This is the side wall of a mains-powered bench instrument, clamped between a metal base and a moulded cover. It is wiped with soap and ethanol and must be flame-retardant.

Datum: case centre, bench level, y to the rear. The base's rim is at z 33: 216.8 wide, y −149 to 157.4, with a locating lip 2.75 inside the outline. The cover's edge is level at z 122.5 from the rear (y 159, 220 wide) to y −48. From there it rolls forward on R80 into a 31° slope, which meets the front at about y −159, z 69.

The rear carries a mains inlet, cut-out 27.5 wide x 47.5 high at x 26, z 85, with M3 screws 20 either side; a 16 mm round socket at x −32, z 69; and a USB port at x −32, z 42. Warm air leaves at the rear, near the top. We need 2,000 a year.

A closed wall with curved corners and several openings suits injection moulding at this volume, and PC-ABS V0 gives the flame rating. I leave the shell open above and below, so one core forms the whole inside.

The base is smaller than the cover, so the walls lean outwards as they rise: about 1° at sides and rear, more at the front. That is also the draft. The wall is about 2.5 mm everywhere, which leaves 0.25 mm to the base's lip. The upper edge follows the cover's level, curve and slope.

All openings are in the rear wall and square to it, so a single slide makes them: inlet with its two screw holes, a 16.2 mm socket hole, an 18 x 10 USB window, and seven 3 x 24 mm vents centred at z 98. There are no bosses, because the clamping between base and cover holds the shell.

The part in CadQuery (millimetres):

```python
"""Shell."""

import math
import cadquery as cq

WIDTH, DEPTH, WALL = 220, 318, 2.5
FRONT_BOW, FRONT_R, REAR_R = 600, 30, 22
BASE_Z = 33
RIM_Z = 132
BASE_IN = (1.6, 8.4)
SEAM_IN = (0, -13.5)
BROW_Y, BROW_R, SLOPE = -48, 80, 31  # where the top rolls into the sloping front
BAND = 9.5
SEAM_Z = RIM_Z - BAND
REAR_TILT = math.atan(BASE_IN[0] / (SEAM_Z - BASE_Z))
REAR = cq.Plane(
    origin=(0, DEPTH / 2 - BASE_IN[0], BASE_Z),
    xDir=(-1, 0, 0),
    normal=(0, math.cos(REAR_TILT), -math.sin(REAR_TILT)),
)
INLET, INLET_CUT, INLET_SCREWS = (-26, 52), (27.5, 47.5), (-20, 20)  # on the rear wall
SOCKET, USB, VENTS = (32, 36), (32, 9), (25, 65)


def case_plan(inset, front, z):
    """The case seen from above, drawn in by inset and its bowed front by front more."""
    w, nose, bow = WIDTH / 2 - inset, -DEPTH / 2 + inset + front, FRONT_BOW - inset
    corner = nose + bow - math.sqrt(bow ** 2 - w ** 2)
    rear = DEPTH / 2 - inset
    plan = (
        cq.Sketch()
        .arc((-w, corner), (0, nose), (w, corner))
        .segment((w, corner), (w, rear))
        .segment((w, rear), (-w, rear))
        .segment((-w, rear), (-w, corner))
        .assemble()
        .vertices("<Y")
        .fillet(FRONT_R - inset)
        .reset()
        .vertices(">Y")
        .fillet(REAR_R - inset)
        .reset()
    )
    return plan.moved(cq.Location((0, 0, z)))


def under_top(drop=0):
    """All that lies under the top's side profile, taken drop lower."""
    y, z, a = BROW_Y, RIM_Z - BROW_R - drop, math.radians(SLOPE)

    def on_brow(angle):
        return (y - BROW_R * math.sin(angle), z + BROW_R * math.cos(angle))

    start, end = on_brow(0), on_brow(a)
    far = (end[0] - 180 * math.cos(a), end[1] - 180 * math.sin(a))
    return (
        cq.Workplane("YZ")
        .moveTo(*start)
        .threePointArc(on_brow(a / 2), end)
        .lineTo(*far)
        .lineTo(far[0], -20)
        .lineTo(DEPTH, -20)
        .lineTo(DEPTH, start[1])
        .close()
        .extrude(WIDTH, both=True)
    )


def shell_body(depth=0):
    return (
        cq.Workplane("XY")
        .placeSketch(
            case_plan(BASE_IN[0] + depth, BASE_IN[1], BASE_Z),
            case_plan(SEAM_IN[0] + depth, SEAM_IN[1], SEAM_Z),
        )
        .loft(ruled=True)
    )


def rear_openings():
    """Mains inlet, lid socket, USB port and vents"""
    through = -WALL - 2
    inlet = cq.Sketch().rect(*INLET_CUT).vertices().fillet(2).reset()
    usb = cq.Sketch().rect(18, 10).vertices().fillet(1.5).reset()
    return (
        cq.Workplane(REAR)
        .workplane(offset=1)
        .placeSketch(
            inlet.moved(cq.Location((*INLET, 0))),
            usb.moved(cq.Location((*USB, 0))),
        )
        .extrude(through)
        .pushPoints([(INLET[0] + x, INLET[1]) for x in INLET_SCREWS])
        .circle(1.7)
        .extrude(through)
        .pushPoints([SOCKET])
        .circle(8.1)
        .extrude(through)
        .center(*VENTS)
        .rarray(7, 1, 7, 1)
        .slot2D(24, 3, 90)
        .extrude(through)
    )


result = (
    shell_body()
    .cut(shell_body(WALL))
    .cut(rear_openings())
    .intersect(under_top(drop=BAND))
)
```
